Operators stand on this tread to reach the upper deck of a laminator; four sections in line make up a run of 31,750 mm on each side of the machine, and we need 480 sections a year. It lies on level brackets 15 wide at a pitch of 2,100, between the inner faces of their posts and the machine's skin, which is 651 from them. The joints between sections fall between brackets, up to 1,552.5 past the last one, and are welded on site. Side panels begin 45 above the brackets and must still lift off outward over the tread, tools and feet must not slip off either edge, wash water must drain, and a section carries 3 kN, at worst all spread over one bay.

A folded tray gives floor, toe board and stiffness in one piece. It is S235, 4 thick, laser-cut and bent on the long brake, with its edges broken, and is painted after welding. Each section is 7,937.5 long, a quarter of the run.

The tray is 648 wide, which leaves 3 to the skin. The toe board at the posts is 104 high and so stands 100 above the floor, the least that ISO 14122-3 asks for on a machine's walkway; one of 70 would be 34 short. The kerb on the machine's side is only 40, so it ends 5 below the panels and they pass over it.

These two edges carry the tread from bracket to bracket. With 3 kN spread over one bay, 3,000 x 2,100 / 8 = 0.79 kN m, or about 57 MPa at the toe board's top edge. This counts on joints butt-welded right across the floor and both edges: a loose end of 1,552.5 would take 3,000 / 2,100 x 1,552.5² / 2 = 1.72 kN m, or about 124 MPa. S235 bears that, but the end would sag underfoot and leave a step at the joint. A flat sheet of 4 would sag far more.

Seven slots, 10 long, open each fold about every 992 and let water out at the lowest point.

The model, in CadQuery:

```python
"""Walkway."""

import math
import cadquery as cq

DOOR_PITCH, DOORS = 720, 44
BODY_L = DOOR_PITCH * DOORS
DRAIN_W = 5
WALK_IN_X, WALK_X, TREAD_T, TOE_H, KERB_H = 1828, 2476, 4, 104, 40  # ISO 14122-3: the toe board stands at least 100 above the floor
TREAD_BEND = 8
TREAD_DRAIN_PITCH = 1000
WALK_START, WALK_SECTIONS = -35, 4
WALK_L = (BODY_L - 2 * WALK_START) / WALK_SECTIONS

width = WALK_X - WALK_IN_X
length = WALK_L

bays = math.ceil(length / TREAD_DRAIN_PITCH)
tray = (
    cq.Workplane("XZ")
    .polyline([
        (-width, KERB_H), (-width, 0), (0, 0), (0, TOE_H),
        (-TREAD_T, TOE_H), (-TREAD_T, TREAD_T), (TREAD_T - width, TREAD_T), (TREAD_T - width, KERB_H),
    ])
    .close()
    .extrude(length / 2, both=True)
)
tray = tray.edges("|Y").filter(lambda e: abs(e.Center().z - TREAD_T) < 0.01).fillet(TREAD_BEND)
tray = tray.edges("|Y").edges("<Z").fillet(TREAD_BEND + TREAD_T)

drain_slots = (
    cq.Workplane("XY")
    .center(-width / 2, 0)
    .rarray(width, length / bays, 2, bays - 1)
    .box(4 * TREAD_BEND, 2 * DRAIN_W, 4 * TREAD_BEND)
)

result = tray.cut(drain_slots)
```
